- Hinge for one cheek of a transceiver's pull handle; it also stops a sliding latch part.
- Distances in mm, outward from the face of a zinc casting.
- Casting: blind hole 1.0 across and 2.5 deep, square to the face.
- Latch part: sheet from 0.1 to 0.5, with a slot 1.4 wide.
- Handle cheek: from 0.6 to 1.1, hole 1.4. It turns 90° and must be free to move 0.2 further out as it passes a detent.
- Nothing may stand more than 1.6 from the face.
- Load: up to 33 N sideways from the cheek, when the handle is forced against its open stop.
- Must not work loose; no access from inside.
- Two per module, 400,000 a year.

With access from one side only, the pin is pressed in. It is cold headed from 304 wire, and its shank is knurled to 1.1 mm so that the crests cut into the 1.0 mm hole. The shank is 2.5 mm long and bottoms in the hole, which fixes the head's position without a gauge.

The bearing length is 1.2 mm in diameter and 1.3 long: the cheek's outer face at 1.1 plus its 0.2 of movement. The head adds 0.2 mm and ends at 1.5, inside the limit. At 1.7 mm across it still overlaps the 1.4 mm hole by 0.05 when the cheek sits fully to one side.

The worst bending is 33 × 1.05 = 35 N·mm, or 350 MPa on a 1.0 mm core. That is above annealed 304, so the pin relies on the hardening from extrusion, and needs a load test.

CAD program (FreeCAD, mm):

```python
"""Pivot pin. Shoulder pin; the crests of its knurled shank cut into the cover."""

import FreeCAD as App
import Part
from FreeCAD import Vector

CHEEK_Y = 7.9
SHEET = 0.4
BAIL_T = 0.5
PLAY = 0.1
PIN_D, PIN_HOLE, KNURL_D, PIN_GRIP, PIN_PLAY = 1.2, 1.0, 1.1, 2.5, 0.2  # the heads stay inside the QSFP+ nose's width of 19
PIN_HEAD = 1.7, 0.2  # wide enough to hold the bail over a punched hole's play
YOKE_Y = CHEEK_Y + PLAY + SHEET
BAIL_Y = YOKE_Y + PLAY + BAIL_T

PIN_NECK = BAIL_Y - CHEEK_Y + PIN_PLAY
PIN_PROFILE = [(0, -PIN_GRIP), (PIN_HOLE / 2 - 0.05, -PIN_GRIP), (KNURL_D / 2, 0.15 - PIN_GRIP), (KNURL_D / 2, 0),
               (PIN_D / 2, 0), (PIN_D / 2, PIN_NECK), (PIN_HEAD[0] / 2, PIN_NECK),
               (PIN_HEAD[0] / 2, PIN_NECK + PIN_HEAD[1]), (0, PIN_NECK + PIN_HEAD[1])]

points = [Vector(x, 0, z) for x, z in PIN_PROFILE]
profile = Part.Face(Part.makePolygon(points + points[:1]))
pin = profile.revolve(Vector(0, 0, 0), Vector(0, 0, 1), 360)

top = PIN_NECK + PIN_HEAD[1]
rim = [e for e in pin.Edges if e.BoundBox.ZMin > top - 0.01]
result = pin.makeFillet(0.15, rim)
Part.show(result)
```
